Needed: 300 gears a year that turn a robot's head shaft and also keep the shaft from lifting out. Heights are measured down from the lower bearing's inner ring.

- Shaft: 25 mm, hollow for cables, ending at 20 mm. It has two flats, 90 degrees apart and 11.5 mm from the centre, over the last 19 mm.
- Bearing: inner ring 25 to 28.8 mm in diameter. Its outer ring stands still and must not be touched.
- Pinion: acetal, module 1, 48 teeth, 20 degree pressure angle, 60 mm away, lying between 9 and 19 mm.
- The head turns 1.5 times slower than the pinion, 45 degrees each way.
- Torque on the shaft: 1.5 N m in use, 4.5 N m at peak.
- No grease; play at the head under half a degree.
- It must come off for service from below.

The ratio and the 60 mm distance give 72 teeth of module 1, a 72 mm pitch circle. At peak torque the teeth carry 4,500 / 36 = 125 N, which is light for aluminium 10 mm wide. Aluminium also holds set screws well and runs dry against acetal.

The blank is turned, then hobbed. The hub is 40 mm across, well below the 69.5 mm root circle, so the hob runs out over it freely.

The gear is 19 mm high overall, with the teeth in its lower 10 mm, opposite the pinion. At the top a land, 28 mm across and 1 mm high, touches only the bearing's inner ring. Pushed up against that ring and fixed there, the gear holds the shaft down. Two M4 set screws on the flats fix it; the 7.5 mm hub wall gives them a full thread.

The bore is 25.04 mm, an easy sliding fit. Backlash of the pair is 0.2 mm, or 0.3 degrees at the head.

The model, in CadQuery:

```python
"""Pan gear. z = 0 is its lower face, 19 mm below the bearing's inner ring, and z points up. BEAM_TOP and the names in _Z are heights above the floor."""

import math
import cadquery as cq


def tan(degrees):
    return math.tan(math.radians(degrees))


def polar(radius, degrees):
    return radius * math.cos(math.radians(degrees)), radius * math.sin(math.radians(degrees))


BEAM_TOP = 1305
BEAM_T = 5
BEARING_6805 = (25, 37, 7, 28.8)
PAN_Z = BEAM_TOP - BEAM_T
PAN_FLATS = (225, 315)
MODULE = 1
GEAR_TEETH = 72
GEAR_Z = 1281
GEAR_W = 10
GEAR_HUB = 40
BACKLASH = 0.2
SET_SCREW_Z = 1295


def ring_land(bearing):
    """Diameter of a face that touches the inner ring only."""
    return math.floor(bearing[3] - 0.3)


def gear_outline(teeth):
    """Involute teeth of 20 degrees, the first on the x axis."""
    pitch = MODULE * teeth / 2
    base, root, tip = pitch * math.cos(math.radians(20)), pitch - 1.25 * MODULE, pitch + MODULE

    def half_angle(r):
        roll = math.acos(base / r)
        return math.degrees((math.pi * MODULE - BACKLASH) / (4 * pitch) + tan(20) - math.radians(20) - math.tan(roll) + roll)

    step = 360 / teeth
    outline = cq.Workplane("XY").moveTo(*polar(root, -half_angle(root)))
    for a in (k * step for k in range(teeth)):
        outline = (
            outline
            .threePointArc(polar(pitch, a - half_angle(pitch)), polar(tip, a - half_angle(tip)))
            .lineTo(*polar(tip, a + half_angle(tip)))
            .threePointArc(polar(pitch, a + half_angle(pitch)), polar(root, a + half_angle(root)))
            .lineTo(*polar(root, a + step - half_angle(root)))
        )
    return outline.close()


def set_screw_hole(angle, radius):
    place = cq.Plane(origin=(*polar(radius, angle), SET_SCREW_Z - GEAR_Z), normal=(*polar(1, angle), 0))
    return cq.Workplane(place).circle(4 / 2).extrude(-10)


bore, land, top = BEARING_6805[0] + 0.04, ring_land(BEARING_6805), PAN_Z - GEAR_Z

hub = (
    cq.Workplane("XY")
    .circle(GEAR_HUB / 2)
    .extrude(top - 1)
    .faces(">Z")
    .edges()
    .chamfer(0.5)
)

gear = (
    gear_outline(GEAR_TEETH)
    .extrude(GEAR_W)
    .union(hub)
    .union(cq.Workplane("XY").circle(land / 2).extrude(top))
    .cut(cq.Workplane("XY").circle(bore / 2).extrude(top))
)
gear = gear.faces("<Z").edges(cq.selectors.NearestToPointSelector((0, 0, 0))).chamfer(0.5)
gear = gear.faces(">Z").edges(cq.selectors.RadiusNthSelector(0)).chamfer(0.3)

for a in PAN_FLATS:
    gear = gear.cut(set_screw_hole(a, GEAR_HUB / 2))

result = gear
```
